Background: the sleeve surrounds a burette's glass cylinder, holds it down and carries the drive. Heights are from the rim of the cup below, in mm.

- Glass: 36 outside, 32 inside, top at 61.
- Cup: bore 40 to 40.6; an O-ring gland needs its upper side closed at -6.7. Rim notch at the back, 4.16 wide, 2.8 deep.
- A ring with a 46 x 1.5 thread and a 41.8 opening presses down at 2.5.
- Drive frame: sits at 65.5, two 2.9 tapping screws 12.8 before and behind the axis, pulling up 366 N together.
- Piston, 31.4 across, rises to 57; a rod within an 18.6 circle passes above it.
- Fork in the top face: 1.9 thick, prongs 20 across, lugs 24 across; slides 4 and must click at both ends.
- Liquid visible front and back, 22 x 40.
- Splashes of dilute acid and base.
- Quantity: 10,000 a year.

The sleeve has to press on the glass and hang on to the drive at once. I mould it upright in PP with 30 % glass, which stands the splashes.

Its inner shoulder lands on the glass at 61. The flange stays 0.4 mm above the cup's rim, so the ring's force goes into the glass and not the cup. A skirt reaches down to close the O-ring's gland, and a 4 mm key in the notch fixes the drive's direction.

Side cores form two sight openings, 25 × 44 mm. The two walls left between them total about 120 mm², so 366 N gives 3 MPa.

The roof is 4.5 mm thick. Bosses below it give the screws 8 mm of depth and end 0.5 mm above the raised piston. The rod's opening is 19.2 mm at its narrowest. Tracks 2.1 mm deep take the fork, with pockets for its barbs at both ends of travel. The walls taper for draft.

The part in build123d (millimetres):

```python
"""Sleeve. It bears on the glass, clear of the cup's rim; its skirt closes the O-ring's gland.

Heights here count from 33 below the cup's rim.
"""

from math import radians, tan
from build123d import *

DRAFT = 0.7
SLOPE = tan(radians(DRAFT))
CUT = Mode.SUBTRACT
STROKE = 63
FLOOR = 20
GLASS_TOP = 94
CUP_RIM = 33
GLAND_TOP = 26.3
CUP_KEY = (4, 2.5)  # width of the sleeve's key, and its depth below the cup's rim
PISTON_H = 7
ROD_H = FLOOR + PISTON_H
ROD_LUG = 6.5
SLEEVE_LOW = CUP_RIM + 0.4
SLEEVE_FLANGE = 35.5
SLIDE_H = ROD_H + ROD_LUG + STROKE
FRAME_H = 98.5
BASE_SCREWS = [(0, -12.8), (0, 12.8)]
FORK = 10
FORK_CATCH = -10
FORK_LUG = (4, 7)
UNLOCK = 4
PILOT = 2.3
BOSS = 5.8


def outline(points, plane=Plane.XY):
    """A face through (u, v) points; a third number rounds that corner."""
    face = Face(Wire.make_polygon([p[:2] for p in points]))
    for u, v, r in (p for p in points if len(p) > 2):
        face = face.fillet_2d(r, [face.vertices().sort_by_distance((u, v))[0]])
    return plane * face


def turned(*points, on=Plane.XY):
    """The (radius, height) outline, revolved about the plane's normal."""
    return on * Solid.revolve(outline(points, Plane.XZ), 360, Axis.Z)


def post(d, start, end, on=Plane.XY, draft=0):
    """A round post along the plane's normal, d at its start and narrowing by its draft."""
    return turned((0, start), (d / 2, start), (d / 2 - abs(end - start) * tan(radians(draft)), end), (0, end), on=on)


def slab(x, y, z):
    """A box between three pairs of limits."""
    low, high = zip(*map(sorted, (x, y, z)))
    return Pos(low) * Solid.make_box(*(b - a for a, b in zip(low, high)))


def rib(x, z, root, tip):
    """A slab along y that tapers from its root to its tip."""
    ends = [(root, 0), (tip, abs(tip - root) * SLOPE)]
    (x0, x1), (z0, z1) = sorted(x), sorted(z)
    return Solid.make_loft([Wire.make_polygon([(x0 + e, y, z0 + e), (x1 - e, y, z0 + e), (x1 - e, y, z1 - e), (x0 + e, y, z1 - e)]) for y, e in ends], True)


def fin(x, y, root, tip):
    """A slab along z that tapers from its root to its tip."""
    return Rot(90, 0, 0) * rib(x, [-v for v in y], root, tip)


def cup_key(play):
    return fin((-CUP_KEY[0] / 2 - play, CUP_KEY[0] / 2 + play), (19.2 - 10 * play, 22 + 20 * play), SLEEVE_LOW, CUP_RIM - CUP_KEY[1] - 4 * play)


def sleeve_window(side):
    """Cutter for the sight opening at the front (-1) or the back (1)."""
    sections = [outline([(x * (12.5 + e), 65 + z * (22 + e), 3) for x, z in ((-1, -1), (1, -1), (1, 1), (-1, 1))], Plane.XZ.offset(-side * y)) for y, e in ((10, 0), (60, 1))]
    return Solid.make_loft([face.outer_wire() for face in sections], True)


with BuildPart() as part:
    add(turned((18.88, GLAND_TOP), (19.8, GLAND_TOP), (19.95, SLEEVE_LOW), (22, SLEEVE_LOW), (22, SLEEVE_FLANGE), (20.75, SLEEVE_FLANGE), (19.85, FRAME_H), (9.7, FRAME_H), (9.6, GLASS_TOP), (18.15, GLASS_TOP)))
    add(cup_key(0) - post(2 * 19.2, 0, FRAME_H))
    tracks = [(FORK + 0.1, (-25, 25)), (FORK + 2.1, (FORK_LUG[0], FORK_LUG[1] + UNLOCK)),  # the locking slide's prongs, their lugs, and their barbs when in and when out
              (FORK + 1, (-25, FORK_CATCH)), (FORK + 1, (FORK_CATCH + UNLOCK - 2.6, FORK_CATCH + UNLOCK + 0.1))]
    add([slab((s * 5.6, s * half), y, (SLIDE_H - 0.1, 110)) for s in (-1, 1) for half, y in tracks], mode=CUT)
    with Locations(*BASE_SCREWS):
        add(turned((0, GLASS_TOP - 3.5), (BOSS / 2, GLASS_TOP - 3.5), (BOSS / 2 + 0.05, GLASS_TOP + 1), (0, GLASS_TOP + 1)))
        add(post(PILOT, GLASS_TOP - 4, FRAME_H), mode=CUT)
    add([sleeve_window(-1), sleeve_window(1)], mode=CUT)

result = part.part
```
